In a rat trap, the door's extension spring is anchored to a 1.1 mm roof wire, the datum, and this part joins the two. More roof wires follow every 12.7 mm towards the door. The spring is 7 mm across its coils and ends in plain loops about 6 mm long, of 0.9 mm wire. With the door up it pulls with 28 N, 5 degrees below the roof; with the door shut, with 10 N at 18 degrees. The coils mustn't touch the roof wires in either position. The anchor must swing freely in dust and damp, and be hooked on from below. The yearly need is 50,000.

At 5 degrees the line of pull drops only 1.1 mm by the next roof wire, so coils that began at the anchor would foul it. The link moves them 35 mm along. They then start just past the third wire from the anchor, and clear the fourth by 0.4 mm.

It is a straight shank with a hook turned up at each end, formed from 1.6 mm S355 wire and zinc-plated. Both hooks have the same 1.8 mm axis radius, so one tool bends them. Their 2 mm bore is loose on the roof wire and on the spring's loop, and a 3.2 mm straight tip on each helps to keep them from slipping off.

The shank runs 1.8 mm below the line of pull, so it bends as well as stretches: 28 x 1.8 / 0.40 = 126 MPa, plus 14 MPa of tension. Inside the hooks the stress is higher, near 200 MPa, still well under the 355 MPa yield.

CAD program (FreeCAD, mm):

```python
"""Spring link."""

import FreeCAD as App
import Part
from FreeCAD import Vector

MESH_D = 1.1
LINK_D, LINK_R, LINK_L, LINK_TIP = 1.6, 1.8, 35, 3.2
LINK_BORE_R = LINK_R - LINK_D / 2
rear = LINK_BORE_R - MESH_D / 2


def link_path():
    """A straight shank with a hook turned up at each end."""
    start = Vector(rear + LINK_TIP, 0, LINK_R)
    rear_top = Vector(rear, 0, LINK_R)
    rear_bottom = Vector(rear, 0, -LINK_R)
    front_bottom = Vector(LINK_L, 0, -LINK_R)
    front_top = Vector(LINK_L, 0, LINK_R)
    end = Vector(LINK_L - LINK_TIP, 0, LINK_R)
    return Part.Wire(
        [
            Part.LineSegment(start, rear_top).toShape(),
            Part.Arc(rear_top, Vector(rear - LINK_R, 0, 0), rear_bottom).toShape(),
            Part.LineSegment(rear_bottom, front_bottom).toShape(),
            Part.Arc(front_bottom, Vector(LINK_L + LINK_R, 0, 0), front_top).toShape(),
            Part.LineSegment(front_top, end).toShape(),
        ]
    )


path = link_path()
d = LINK_D

profile = Part.Wire(
    Part.Circle(Vector(rear + LINK_TIP, 0, LINK_R), Vector(-1, 0, 0), d / 2).toShape()
)
result = path.makePipeShell([profile], True, False)
Part.show(result)
```
